This is the main frame of a small two-wheeled indoor robot. It holds both drive motors, two castor blocks, four posts and the battery. Datum: centre of the deck's underside, x along the axle, y to the rear.

- Motors: mounting faces at x = ±54, shafts pointing outward, axle 27 mm below the datum. Each has a 22 × 2 mm pilot, four M3 holes on a 31 mm square and a body 42.3 mm square.
- Posts: M4, on a 78 mm square.
- Castor blocks under the deck at y = ±71: front 25 × 12 mm, rear 30 × 12 mm, each with two M3 threads 16 mm apart in x.
- Battery tray on top: 6 mm pegs, 1.8 mm long, at y = -36 and 28.
- Battery strap 16 × 1.2 mm, passing down both sides of a 40 mm wide pack at y = -10.
- Tyres: inner sides at x = ±63.
- Floor 64 mm below the datum; keep 12 mm clear.
- Wheel load 5.8 N, 18 mm outside each motor face.
- 50 a year.

Both motor faces must stay parallel and share one axis, so deck and motor mounts are one piece: 2 mm 5052-H32, laser cut, with two cheeks folded down at 2 mm inside radius. 5052 takes that bend, and 50 a year pays for no press tool.

The cheeks are 112 mm apart outside. At 2 mm thick, the motor's pilot ends flush with the outer face. The wheel load bends the cheek's top by 5.8 × 17 = 99 N mm, only 1.6 MPa across its 92 mm length. The cheeks taper to 44 mm at the foot, measured before its corners are rounded to 6 mm, and end 15 mm above the floor.

Two tongues, 25 and 30 mm wide, reach out over the castor blocks. Their inner corners have 6 mm radii to spread the stress where they join the deck.

Pilot holes are 22.4 mm, which leaves room for the anodising. Post holes are 4.5 mm and peg holes 6.4 mm. The strap slots are 3 mm wide with 19 mm straight, so the strap passes flat.

The part in CadQuery (millimetres):

```python
"""Chassis. Deck with two castor tongues, and two cheeks folded down for the motors. The deck's underside is z = 0."""

import cadquery as cq

M3_CLEAR = 3.4
M4_CLEAR = 4.5
MOTOR_HOLES = 31
MOTOR_PILOT = 22
TYRE_D = 74
CHASSIS_W, CHASSIS_L = 112, 92
CHASSIS_T, BEND_R = 2, 2
DECK_TOP = 66
CHEEK_STRAIGHT, CHEEK_FOOT, CHEEK_BELOW_AXLE = 12, 44, 22
PILOT_HOLE = MOTOR_PILOT + 0.4  # clears the NEMA 17 boss, as cut and anodised
INSIDE_R, OUTSIDE_R = 6, 2
POST_SQUARE = 78
BLOCK_W, BLOCK_T = 25, 12
BLOCK_Y = 71  # the rear block stands as far behind the axle
BLOCK_SCREWS = 16
REAR_BLOCK_W = 30
PACK_W = 40
PEG_HOLE = 6.4
PEG_Y = (-36, 28)
STRAP_T = 1.2
STRAP_Y = -10
STRAP_SLOT = (3, 19)
AXLE_Z = TYRE_D / 2
DECK_UNDER = DECK_TOP - CHASSIS_T
MOTOR_X = CHASSIS_W / 2 - CHASSIS_T
STRAP_X = (PACK_W + STRAP_T) / 2


def grid(dx, dy, nx=2, ny=2, at=(0, 0)):
    """Points of a pattern centred on a place."""
    return [(at[0] + (i - (nx - 1) / 2) * dx, at[1] + (j - (ny - 1) / 2) * dy) for j in range(ny) for i in range(nx)]


def row(count, pitch, at=(0, 0)):
    return grid(pitch, 0, count, 1, at)


POSTS = grid(POST_SQUARE, POST_SQUARE)
BLOCK_HOLES = grid(BLOCK_SCREWS, 2 * BLOCK_Y)
PEGS = [(0, y) for y in PEG_Y]
STRAP_SLOTS = row(2, 2 * STRAP_X, (0, STRAP_Y))

flat = MOTOR_X - BEND_R
axle = AXLE_Z - DECK_UNDER
tongue = BLOCK_Y + BLOCK_T / 2

deck = (
    cq.Workplane("XY")
    .rect(2 * flat, CHASSIS_L)
    .extrude(CHASSIS_T)
    .moveTo(0, -tongue / 2)
    .rect(BLOCK_W, tongue)
    .extrude(CHASSIS_T)
    .moveTo(0, tongue / 2)
    .rect(REAR_BLOCK_W, tongue)
    .extrude(CHASSIS_T)
    .edges("|Z")
    .edges(cq.selectors.BoxSelector((-BLOCK_W, -BLOCK_Y, 0), (BLOCK_W, BLOCK_Y, CHASSIS_T)))
    .fillet(INSIDE_R)
    .edges("|Z")
    .edges("<Y or >Y")
    .fillet(OUTSIDE_R)
    .pushPoints(POSTS)
    .circle(M4_CLEAR / 2)
    .cutThruAll()
    .pushPoints(BLOCK_HOLES)
    .circle(M3_CLEAR / 2)
    .cutThruAll()
    .pushPoints(PEGS)
    .circle(PEG_HOLE / 2)
    .cutThruAll()
    .pushPoints(STRAP_SLOTS)
    .slot2D(STRAP_SLOT[1] + STRAP_SLOT[0], STRAP_SLOT[0], 90)
    .cutThruAll()
)

bend_plane = cq.Workplane("XZ", origin=(flat, 0, -BEND_R))
bend = (
    bend_plane.circle(BEND_R + CHASSIS_T)
    .circle(BEND_R)
    .extrude(CHASSIS_L / 2, both=True)
    .intersect(
        cq.Workplane("XZ", origin=(flat, 0, -BEND_R))
        .rect(BEND_R + CHASSIS_T, BEND_R + CHASSIS_T, centered=False)
        .extrude(CHASSIS_L / 2, both=True)
    )
)

half = [(CHASSIS_L / 2, -BEND_R), (CHASSIS_L / 2, -CHEEK_STRAIGHT), (CHEEK_FOOT / 2, axle - CHEEK_BELOW_AXLE)]
cheek = (
    cq.Workplane("YZ", origin=(MOTOR_X, 0, 0))
    .polyline([(-y, z) for y, z in half] + half[::-1])
    .close()
    .extrude(CHASSIS_T)
    .edges("|X")
    .edges("<Z")
    .fillet(INSIDE_R)
    .pushPoints([(0, axle)])
    .circle(PILOT_HOLE / 2)
    .cutThruAll()
    .pushPoints(grid(MOTOR_HOLES, MOTOR_HOLES, at=(0, axle)))
    .circle(M3_CLEAR / 2)
    .cutThruAll()
)

side = bend.union(cheek)
result = deck.union(side).union(side.mirror("YZ"))
```
